- Pivot for the latch that holds a fluting machine's rollers shut.
- Datum: a machined, 16 mm round boss face on the grey-iron frame. The pin stands out horizontally from it.
- Frame: 8 mm hole, 18 mm deep, blind.
- Latch: hub 10 mm thick, bore 10 mm. It swings freely with about 0.2 mm of play on each side, goes on from the pin's free end and must then stay on.
- Load: up to 390 N across the pin, about 5 mm from the boss face.
- 3,000 a year, fitted at the bench.

The hole is blind, so the pin has to hold by its own fit. A knurled spigot, 8.02 mm across and 16 mm long, is pressed in until the larger bearing part stops on the boss face. That shoulder fixes how far the pin stands out, and the hole's spare 2 mm keeps the spigot from bottoming first.

The bearing part is 9.95 mm across, 0.05 under the latch's bore. A 2.5 mm cross hole, centred 11.65 mm from the face, takes a spring pin. This leaves 10.4 mm for the 10 mm hub, and a further 4 mm of metal stands beyond the hole's centre.

At the spigot the load bends the pin with 390 × 5.2 = 2,030 Nmm, or 40 MPa, so free-cutting steel is enough. The pin is turned from bar, cross-drilled in a jig, tumbled and blackened.

CAD program (OpenSCAD, mm):

```openscad
// Latch pin.

$fn = 96;

END_PLAY = 0.2;
CLOSE = 0.05;
TIGHT = 0.02;
PIVOT_D = 10;
PIN_D = 8;
PIN_L = 16;
LATCH_W = 10;
CROSS_D = 2.5;
CROSS_AT = LATCH_W + 2 * END_PLAY + CROSS_D / 2;
LATCH_PIN_L = CROSS_AT + 4;

// Knurled spigot below z = 0, bearing above it; the knurl is drawn smooth
module latch_pin_section() {
    spigot = (PIN_D + TIGHT) / 2;
    bearing = (PIVOT_D - CLOSE) / 2;
    polygon([
        [0, -PIN_L],
        [spigot - 0.3, -PIN_L],
        [spigot, 1 - PIN_L],
        [spigot, 0],
        [bearing, 0],
        [bearing, LATCH_PIN_L - 0.8],
        [bearing - 0.8, LATCH_PIN_L],
        [0, LATCH_PIN_L],
    ]);
}

module pin() {
    rotate_extrude()
        latch_pin_section();
}

module cross_hole() {
    translate([0, 0, CROSS_AT])
        rotate([90, 0, 0])
            cylinder(h = 2 * PIVOT_D, d = CROSS_D, center = true);
}

difference() {
    pin();
    cross_hole();
}
```
